The drive wheels of an indoor service robot need a tyre with good grip on smooth, dry floors. The wheel's diameter is fixed at 125 mm by the axle height.

The rim is one piece, 34 wide. It has a bed 89 across between two lips of 92; the lips' inner edges stand 14 either side of the middle plane. Two bars run across the bed, opposite each other, about 8 wide and 1.3 high. They are there to drive the tyre.

The wheel well leaves 5 mm beyond the tyre fore and aft, and 22 from the middle plane on the inboard side. Worst load is 320 N a wheel, with 4 N m of torque. The tyre should go on without glue and be replaceable. Two per robot, 2,000 a year.

Grip on smooth floors asks for natural rubber, and the ring is pressed in a mould. Two slides form the middle of the tread with its grooves.

To hold without glue, the bore is 87 across, 2 less than the rim's bed. The tyre is stretched over a lip and stays about 2% stretched in its bed, between the lips. Two grooves across the bore take the rim's bars, so torque doesn't rely on friction alone: 4 N m at 45 mm radius is 89 N, shared by two bars.

The stretch also swells the outside. Rubber keeps its volume, so a ring moulded 125 across would stand about 126.4 across on the rim, 1.4 more than the axle height allows for. The ring is therefore moulded 123.6 across, which the stretch brings to 125.

On the rim the rubber is 18 mm thick over the bed, and the section also covers the lips to the full 34 mm width, so no hard rim edge meets a sill. The shoulders are rounded by 5 mm.

The tread is shallow, 1.2 mm, as the floors are dry. An 8 mm rib runs round the middle on the floor without a break. Beside it 36 notches a side open toward the shoulders, staggered by half a pitch so that the two sides don't meet the floor together.

CAD program (FreeCAD, mm):

```python
"""Tyre."""

import math

import FreeCAD as App
import Part
from FreeCAD import Vector

TYRE_D = 125  # on the rim; the ring is moulded smaller
TYRE_W = 34
TYRE_SHOULDER = 5
TREAD_BLOCKS, TREAD_DEPTH, TREAD_RIB, TREAD_GROOVE = 36, 1.2, 8, 1.5
TYRE_STRETCH, TYRE_KEY = 1, (8, 2.6)  # by so much its bore is smaller in radius than the rim's bed
RIM_R = 46
RIM_BED_R = 44.5
RIM_FACE = 17
RIM_BACK = -17
RIM_LIP = 3
LIP_LEAN = 0.5  # draft of the rim's lips

ORIGIN, AXIS = Vector(0, 0, 0), Vector(0, 0, 1)
FLANK = math.tan(math.radians(80))  # steepness of the sides of keys and grooves


def outline(*corners):
    points = [Vector(*corner) for corner in corners]
    return Part.Face(Part.makePolygon(points + points[:1]))


BOTH = (1, -1)  # either side of the tyre's middle plane


def tyre_keys():  # two bars across the bed, which drive the tyre
    width, height = TYRE_KEY
    low, high = RIM_BED_R - height / 2, RIM_BED_R + height / 2
    wide, narrow = width / 2, width / 2 - height / FLANK
    z = RIM_BACK + RIM_LIP
    profile = outline((low, -wide, z), (high, -narrow, z), (high, narrow, z), (low, wide, z))
    key = profile.extrude(Vector(0, 0, RIM_FACE - RIM_BACK - 2 * RIM_LIP))
    return [key, key.rotated(ORIGIN, AXIS, 180)]


half, bed, lip = TYRE_W / 2, RIM_BED_R - TYRE_STRETCH, RIM_R
crown = ((TYRE_D / 2) ** 2 - RIM_BED_R**2 + bed**2) ** 0.5  # as moulded: rubber keeps its volume, so the stretch swells it to TYRE_D / 2
inner, outer, lean = RIM_BACK + RIM_LIP, RIM_FACE - RIM_LIP, LIP_LEAN * (lip - bed) / (lip - RIM_BED_R)

section = outline(
    (bed, 0, inner + lean),
    (lip, 0, inner),
    (lip, 0, -half),
    (crown, 0, -half),
    (crown, 0, half),
    (lip + 2, 0, half),
    (lip, 0, half - 1),
    (lip, 0, outer),
    (bed, 0, outer - lean),
)
tyre = section.revolve(ORIGIN, AXIS, 360)
shoulders = [e for e in tyre.Edges if isinstance(e.Curve, Part.Circle) and abs(e.Curve.Radius - crown) < 1e-4]
tyre = tyre.makeFillet(TYRE_SHOULDER, shoulders)

start = (TREAD_RIB + TREAD_GROOVE) / 2
wide = 1.3 * TREAD_GROOVE / 2
narrow = wide - 2 * TREAD_DEPTH / FLANK
for s in BOTH:  # two grooves round the tread
    groove = outline(
        (crown - TREAD_DEPTH, 0, s * start - narrow),
        (crown + TREAD_DEPTH, 0, s * start - wide),
        (crown + TREAD_DEPTH, 0, s * start + wide),
        (crown - TREAD_DEPTH, 0, s * start + narrow),
    )
    tyre = tyre.cut(groove.revolve(ORIGIN, AXIS, 360))
for at in (6, 10):  # rings on the side wall
    tyre = tyre.cut(Part.makeTorus(lip + at, 0.6, Vector(0, 0, half + 0.3)))

tyre = tyre.cut(tyre_keys())

# notches between the blocks open toward the shoulder
floor = crown - TREAD_DEPTH + 0.1
notch = outline((floor, -0.6, start), (floor, 0.6, start), (floor, 3, half), (floor, -0.8, half))
notch = notch.extrude(Vector(TREAD_DEPTH, 0, 0))
notches = []
for side, turn in ((notch, 0), (notch.mirror(ORIGIN, AXIS), 180 / TREAD_BLOCKS)):
    for i in range(TREAD_BLOCKS):
        notches.append(side.rotated(ORIGIN, AXIS, turn + i * 360 / TREAD_BLOCKS))
tyre = tyre.cut(notches).removeSplitter()

result = tyre
Part.show(result)
```
